Design the lower end fitting of a ladder tube that slides inside a larger one. It guides the tube and brakes its fall on a cushion of air.

- Its own tube: 63.8 mm outside, 61.4 mm bore, with two 9 mm holes 15 mm above the lower end, front and back.
- The tube round it: 65.6 mm bore, with the air shut in below.
- It carries a split sealing ring, 65.6 mm outside, 2 mm high and 1.5 mm thick, with a 4 mm gap. The gap must stay at the front or back.
- Air must bleed slowly up into the tube.
- Side load: about 1.1 kN, sliding dry on anodised aluminium.
- Pushed in by hand, and it must stay in.

100,000 a year are needed.

Acetal slides dry and makes good snap arms, so one injection moulding guides the tube, holds itself in and carries the seal. It is a cup. The head below the tube is 65 mm across, 0.3 mm a side under the bore it runs in, and its 2.5 mm flange takes the tube's edge.

Below the flange a groove 2.3 mm high holds the sealing ring with 0.3 mm to spare. A 2 mm key in the groove stands in the ring's gap and stops it turning. Air bleeds through a 1.5 mm hole in the 3 mm floor.

The upper part is 61.3 mm across and reaches 19.5 mm into the tube. Slits free two arms, 12 mm wide, each with an 8 mm round barb that stands 0.7 mm into its hole. The walls are 2 mm, so that the arms can bend.

CAD program (FreeCAD, mm):

```python
"""Damper plug 3. Cup in the lower end of tube n: its head is the lower bearing, and is grooved for the piston ring."""

import FreeCAD as App
import Part
from FreeCAD import Vector
from math import degrees, radians, tan

DRAFT = 0.6
PLAY = 0.3
BASE_D = 68
TUBE_STEP = 2.1  # in radius
TUBE_WALL = 1.2
BARB, BARB_RAMP, BARB_PLAY = 0.7, 15, 0.5
SLIT = 1.5
PISTON_H = 2
PISTON_KEY = 2
PLUG_FLOOR, PLUG_FLANGE, PLUG_WALL, PLUG_H, PLUG_FIT, ORIFICE = 3, 2.5, 2, 19.5, 0.05, 1.5
PLUG_TAB_L, PLUG_TAB_W, PLUG_BARB, PLUG_HOLE = 18.5, 12, 15, 9
PISTON_DOWN = PLUG_FLANGE + PLAY + PISTON_H  # from the tube's end to the groove's lower side

O = Vector(0, 0, 0)
X = Vector(1, 0, 0)
Z = Vector(0, 0, 1)


def tube_r(n):
    return BASE_D / 2 - TUBE_STEP * max(n - 2, 0)


def bore_r(n):
    return tube_r(n) - TUBE_WALL


def prism(points, length):
    """A profile of (x, z) points, extruded along y and centred on y = 0."""
    corners = [Vector(x, -length / 2, z) for x, z in points]
    face = Part.Face(Part.makePolygon(corners + corners[:1]))
    return face.extrude(Vector(0, length, 0))


def barb(hole):
    """A round catch for a hole in a tube wall: it points along +x, with its lead-in below."""
    ramp = prism(
        [(BARB, 0), (2 * BARB, 0), (2 * BARB, -hole), (BARB - hole * tan(radians(BARB_RAMP)), -hole)],
        2 * hole,
    )
    return Part.makeCylinder(hole / 2 - BARB_PLAY, 2 * BARB, Vector(-BARB, 0, 0), X).cut(ramp)


def plug_hollow(n):
    """The cup's inside, and the slits beside its two snap tabs."""
    bore, depth = bore_r(n), PISTON_DOWN + PLUG_H
    r = bore - PLUG_WALL
    hollow = Part.makeCone(r - depth * tan(radians(DRAFT)), r, depth, Vector(0, 0, -PISTON_DOWN))
    top, bottom = SLIT / 2, SLIT / 2 - PLUG_TAB_L * tan(radians(DRAFT))
    slit = prism(
        [(-top, PLUG_H), (top, PLUG_H), (bottom, PLUG_H - PLUG_TAB_L), (-bottom, PLUG_H - PLUG_TAB_L)],
        2 * (bore + PLAY),
    )
    for side in (-1, 1):
        angle = side * degrees((PLUG_TAB_W + SLIT) / 2 / bore)
        hollow = hollow.fuse(slit.rotated(O, Z, angle))
    return hollow.removeSplitter()


n = 3

bore = bore_r(n)
base = -PISTON_DOWN - PLUG_FLOOR
head = Part.makeCylinder(bore_r(n - 1) - PLAY, -base, Vector(0, 0, base))
plug = head.fuse(Part.makeCylinder(bore - PLUG_FIT, PLUG_H)).removeSplitter()
rims = [e for e in plug.Edges if e.BoundBox.ZMax < base + 0.1 or e.BoundBox.ZMin > PLUG_H - 0.1]
plug = plug.makeChamfer(0.5, rims)

# a key keeps the ring's gap at the front or back
key = Part.makeBox(PISTON_KEY, BASE_D, PISTON_H + PLAY, Vector(-PISTON_KEY / 2, 0, -PISTON_DOWN))
groove = (
    Part.makeCylinder(bore_r(n - 1), PISTON_H + PLAY, Vector(0, 0, -PISTON_DOWN))
    .cut(Part.makeCylinder(bore, PISTON_H + PLAY, Vector(0, 0, -PISTON_DOWN)))
    .cut(key)
)

plug = plug.cut(groove).cut(plug_hollow(n))
plug = plug.cut(Part.makeCylinder(ORIFICE / 2, -base, Vector(0, 0, base)))

catch = barb(PLUG_HOLE).rotated(O, X, 180).translated(Vector(bore, 0, PLUG_BARB))
for turn in (90, 270):
    plug = plug.fuse(catch.rotated(O, Z, turn))

result = plug.removeSplitter()
Part.show(result)
```
